A small camera head tilts between a motor on one side and a ball bearing on the other. Design the pin that joins head and bearing, and lets the cameras' cable out along the axis.

Datum: the bearing's outer end face, on the tilt axis, with distances going inward. The bearing has a 4 mm bore and is 4 mm wide; its inner ring is 5.6 mm outside, and its outer ring begins at 5.7 mm. The head's 4.0 mm hole starts at 5.2 mm and ends at 11 mm. The cable is 1.2 mm thick with a small plug, under 2.8 mm across its corners, that must pass lengthwise. It turns off sideways right outside the bearing, where 3.8 mm is free under a cover.

The pin carries half of a 65 g head, and turns through 235° with it. 100,000 a year.

The load is only 0.3 N; the fits and the hole decide this part. It must be round, true and thin-walled, so it is turned from free-cutting 303 stainless bar, with bore and outside in one chucking, which keeps them concentric.

The shank is 3.98 mm thick. That leaves 0.02 mm in bearing and head for retaining compound. The 2.8 mm bore passes the plug and leaves a wall of 0.59 mm.

From under its collar the shank is 10.2 mm long. It fills the bearing, bridges the gap and sits 5 mm deep in the head. The collar is 5.4 mm across, so it bears on the inner ring and clears the outer one. It is only 0.8 mm thick, to leave room for the cable's bend. A chamfer 0.3 mm long and 0.15 mm deep leads the end in. It is no deeper, because the wall's end also holds the 0.2 mm rounding of the bore; 0.24 mm stays flat between them.

The collar turns through 235° against the bent cable, and sharp edges would cut into the sheath. So the bore's edge is rounded to 0.3 mm at the collar and 0.2 mm at the inner end, and the rim of the collar's outer face to 0.3 mm. The pin is cut off the bar at the collar; the lathe's second spindle then holds the shank while the edges there are rounded. Bore and outside are finished by then, so they stay concentric.

CAD program (OpenSCAD, mm):

```openscad
// Idler pin.

$fn = 96;

IDLER_X = 23.2;
IDLER_D = 4;
IDLER_BEARING = [9, 4];
IDLER_PIN_D = IDLER_D - 0.02;  // room for retaining compound
IDLER_BORE = 2.8;

// Points of an arc about c, from angle a to angle b.
function arc(c, r, a, b, steps = $fn / 4) =
    [for (i = [0:steps]) let (t = a + (b - a) * i / steps) c + r * [cos(t), sin(t)]];

// Hollow, for the cameras' lead; its plug is narrow enough to pass lengthwise.
// The bearing's outer end face is z = 0, and inward is -z.
module idler_pin() {
    r = IDLER_PIN_D / 2;
    bore = IDLER_BORE / 2;
    long = IDLER_X + IDLER_BEARING[1] - 17;

    // rounded wherever the cable may touch
    rotate_extrude()
        polygon(concat(
            arc([bore + 0.3, 0.8 - 0.3], 0.3, 180, 90),
            arc([2.7 - 0.3, 0.8 - 0.3], 0.3, 90, 0),
            [[2.7, 0], [r, 0], [r, -long + 0.3], [r - 0.15, -long]],
            arc([bore + 0.2, -long + 0.2], 0.2, 270, 180)
        ));
}

idler_pin();
```
